Four of these shafts each hold and spin a lens mould on a swinging cradle, so we need eight a year. Measure along the spindle from the swing pivot, outward positive.

- A mitre gear, bore 12, from 11 to 24, held by a 3 mm cross pin at 20.5.
- Two ball bearings, bore 15, between 24 and 40, then a 15 mm bore shim 0.5 thick.
- A hub, bore 12, from 40.5 to 51, driven by a 4 x 4 x 8 key and pulled on by a vented M5 x 10 button screw over a 0.7 mm disc spring.
- At the inner end a sprung contact rubs on the shaft's end face at -13.45. On the way there the shaft passes a second mitre gear, whose teeth come within 9.4 mm of the axis.

The mould weighs 4 kg with its centre at 91, and peak torque is 2 N m at 60 rpm. High vacuum, vacuum-greased bearings.

Everything slides on from one end or the other, so the shaft is thickest in the middle: 15 mm for the bearings, stepping to just under 12 mm on each side for gear and hub. It is turned from 303 bar, and the 15 mm journal is ground so the inner rings push on.

The mould stresses the shaft most at the hub's seat: 39 N × 50 mm = 2 N m, over a section modulus of about 120 mm³ with keyway and thread cut, is 17 MPa. Strength isn't an issue; the bores of the bought parts set the sizes.

The outer step at 40.5 is the hub's stop. The shaft ends at 50.8, 0.2 mm short of the hub, so the M5 screw clamps the hub and not the shaft's own end. Inward, a 7 mm tail runs through the pivot and leaves over 5 mm to the neighbouring gear's teeth. It gives the contact a face to rub on, so that current bypasses the bearings.

The model, in build123d:

```python
"""Spindle."""

import math
from build123d import *

SUN_M, SUN_Z, PLANET_Z = 1.5, 96, 48
MITRE_FRONT = 11
MITRE_BACK = 24
MITRE_PIN = 20.5
SHAFT_D = 12
F6901 = (12, 24, 6, 26.5, 1.5)
F6902 = (15, 28, 7, 30.5, 1.5)
FLANGE = F6901[4]
SHIM_T = 0.5
PIVOT_R = 80
PLANET_Y = -math.sqrt((SUN_M * (SUN_Z + PLANET_Z) / 2) ** 2 - PIVOT_R**2)
SUPPORT_T = 15
SUPPORT_OUT = -PLANET_Y - MITRE_BACK - FLANGE
SUPPORT_IN = SUPPORT_OUT - SUPPORT_T
CRADLE_W = 57
CRADLE_WINDOW = (34, 45)
NOSE_END = 40
WIPER_T = 0.3
WIPER_RISE = SUPPORT_IN - CRADLE_W / 2 - WIPER_T
SPINDLE_TAIL = -CRADLE_WINDOW[0] / 2 + WIPER_RISE + WIPER_T
SPINDLE_SHOULDER = NOSE_END + SHIM_T
SPINDLE_END = 50.8
PITCH = {2: 0.4, 3: 0.5, 4: 0.7, 5: 0.8, 6: 1, 8: 1.25, 12: 1.75}
KEYWAY = {4: (2.5, 1.8), 5: (3, 2.3), 6: (3.5, 2.8)}  # DIN 6885: depth in the shaft, in the hub
CIRCLIP = {12: (11.5, 1, 3.3, 1.8, 3.4, 1.7), 15: (14.3, 1, 3.6, 2.2, 3.4, 1.7), 30: (28.6, 1.5, 5, 3.5, 4, 2)}  # DIN 471: groove, thickness, lug height, width, lug width, hole
SLIP = 0.03
HIGH = (Align.CENTER, Align.CENTER, Align.MAX)


def polar(r, angle, centre=(0, 0)):
    return centre[0] + r * math.cos(math.radians(angle)), centre[1] + r * math.sin(math.radians(angle))


def facing(origin, way, x=None):
    """The plane through origin that looks along way."""
    return Plane(origin, x or ((0, 1, 0) if abs(way[0]) > 0.999 else (1, 0, 0) if abs(way[2]) > 0.999 or abs(way[1]) > 0.999 else (0, 0, 1)), way)


def half_section(corners, edge=0.5, grooves=()):
    """The section of a turned piece through (diameter, z) corners, anticlockwise, with its outer edges chamfered; grooves: (shaft, z0, z1) for circlips."""
    points, outline = [Vector(d / 2, z) for d, z in corners], []
    for a, b, c in zip(points[-1:] + points, points, points[1:] + points[:1]):
        into, out = b - a, c - b
        if edge and b.X > 0 and into.cross(out).Z > 0 and abs(into.dot(out)) < 1e-6 and min(into.length, out.length) > 1.9 * edge:
            outline += [b - into.normalized() * edge, b + out.normalized() * edge]
        else:
            outline.append(b)
    with BuildSketch(Plane.XZ) as section:
        Polygon(*outline, align=None)
        for shaft, z0, z1 in grooves:
            with Locations((CIRCLIP[shaft][0] / 2, min(z0, z1))):
                Rectangle(2, abs(z1 - z0), align=Align.MIN, mode=Mode.SUBTRACT)
    return section.sketch


def holes(plane, points, d, depth, lead=0):
    """Holes from the plane inward, with a lead-in chamfer."""
    with Locations(plane), Locations(*points):
        Cylinder(d / 2, depth, align=HIGH, mode=Mode.SUBTRACT)
        if lead:
            Cone(d / 2, d / 2 + lead, lead, align=HIGH, mode=Mode.SUBTRACT)


def tapped(plane, points, d, depth):
    """Blind threads, drilled three pitches deeper."""
    holes(plane, points, d, depth)
    holes(plane, points, d - PITCH[d], depth + 3 * PITCH[d])


def shaft_keyway(d, width, length, z):
    with BuildSketch(Plane.YZ.offset(d / 2 - KEYWAY[width][0])) as slot:
        with Locations((0, z)):
            SlotOverall(length, width, rotation=90)
    extrude(slot.sketch, amount=width, mode=Mode.SUBTRACT)


def cross_hole(d, z, angle=0):
    with Locations(facing((0, 0, z), (*polar(1, angle), 0))):
        Cylinder(d / 2, 100, mode=Mode.SUBTRACT)


SPINDLE_KEY_AT = (SPINDLE_SHOULDER + SPINDLE_END) / 2

d, slip = F6902[0], SHAFT_D - SLIP
with BuildPart() as spindle:
    revolve(half_section([(0, SPINDLE_TAIL), (7, SPINDLE_TAIL), (7, MITRE_FRONT), (slip, MITRE_FRONT), (slip, MITRE_BACK), (d, MITRE_BACK), (d, SPINDLE_SHOULDER),
                          (slip, SPINDLE_SHOULDER), (slip, SPINDLE_END), (0, SPINDLE_END)], 0.3), Axis.Z)
    cross_hole(3, MITRE_PIN)
    shaft_keyway(SHAFT_D, 4, 8, SPINDLE_KEY_AT)
    tapped(Plane.XY.offset(SPINDLE_END), [(0, 0)], 5, 10.5)

result = spindle.part
```
